Between a plate at 250 °C and a sheet-steel deck lies this slab. It carries the plate and keeps its heat out of the case. Positions in mm from the slab's centre.
- Plate above: 200 × 155. At most 20 mm of height is free.
- No more than 35 W may pass with the underside at 60 °C.
- Plate weight, springs and a leaning hand add up to 530 N, on about 120 cm² of deck.
- 8 mm pins pass through at x ±30, y ±40 and move 0.23 outward as the plate heats.
- Parts hanging from the plate fill x ±16, y −18 to 16.
- A 2 mm key must reach M4 set screws above it at y 70.5, x −61, 0, 17 and 61. A loosened screw must not drop out.
- Assemblers should not be able to fit it wrongly. 150 a year.

Rigid ceramic fibre board stands the heat and conducts only 0.07 W/m K. At 15 mm thick it passes 0.07 × 0.031 × 190/0.015 = 27 W; at 10 mm it would pass 41 W and miss the limit. The load is 530 N on 120 cm², or 0.04 MPa, about a tenth of what the board bears.

It is drilled and routed dry from board of its final thickness, then sealed with heat-resisting paint. The dust can cause cancer when breathed in, so it is extracted at the cutter and the operator wears a P3 mask. Threads would crumble, so every hole goes right through, and the inside corners are round for the cutter.

The pin holes are 8.6 mm, which leaves 0.3 mm around each pin for its 0.23 mm of travel. A well of 42 × 44 mm clears the hanging parts. The key holes are 3.4 mm: they pass the key but stop an M4 screw.

All holes are mirrored about both centre lines, ten key holes in place of four, so the slab fits any way round.

CAD program (build123d, mm):

```python
"""Insulating slab; x and y from its centre, z from its underside. Rigid board of 400 kg/m3 and 0.07 W/m K, sealed with heat-resisting paint. Springs, plate and a leaning hand put 0.04 MPa on it, a tenth of what it bears."""

from build123d import *

WIDTH = 200
PLATE_L = 155
SLAB_T = 15
CORNER_R = 0.5
HEATER_X, LEAD_HOLE = 61, 14  # the plate's heaters lie at x 0 and ±61; their lead holes are not in the slab
PROBE_X = 17
PROBE_HOLE = 6
SET_SCREW_Y = PLATE_L / 2 - 7
KEY_HOLE = 3.4  # in the slab: passes the 2 mm key, but no set screw
WELL, WELL_R = (42, 44), 6  # through the slab, round the parts that hang from the plate
PLATE_SCREW_PITCH, SLAB_HOLE = (60, 80), 8.6


def pair(half, other=0):
    return [(-half, other), (half, other)]


def corners(pitch):
    return pair(pitch[0] / 2, -pitch[1] / 2) + pair(pitch[0] / 2, pitch[1] / 2)


HEATERS_X = (-HEATER_X, 0, HEATER_X)
RISER_HOLES = {**{x: LEAD_HOLE for x in HEATERS_X}, PROBE_X: PROBE_HOLE}
KEY_HOLES = sorted({at for x in RISER_HOLES for at in corners((2 * x, 2 * SET_SCREW_Y))})  # mirrored, so that the slab fits any way round

with BuildPart() as slab:
    with BuildSketch():
        RectangleRounded(WIDTH, PLATE_L, CORNER_R)
        RectangleRounded(*WELL, WELL_R, mode=Mode.SUBTRACT)
        with Locations(*corners(PLATE_SCREW_PITCH)):
            Circle(SLAB_HOLE / 2, mode=Mode.SUBTRACT)
        with Locations(*KEY_HOLES):
            Circle(KEY_HOLE / 2, mode=Mode.SUBTRACT)
    extrude(amount=SLAB_T)

result = slab.part
```
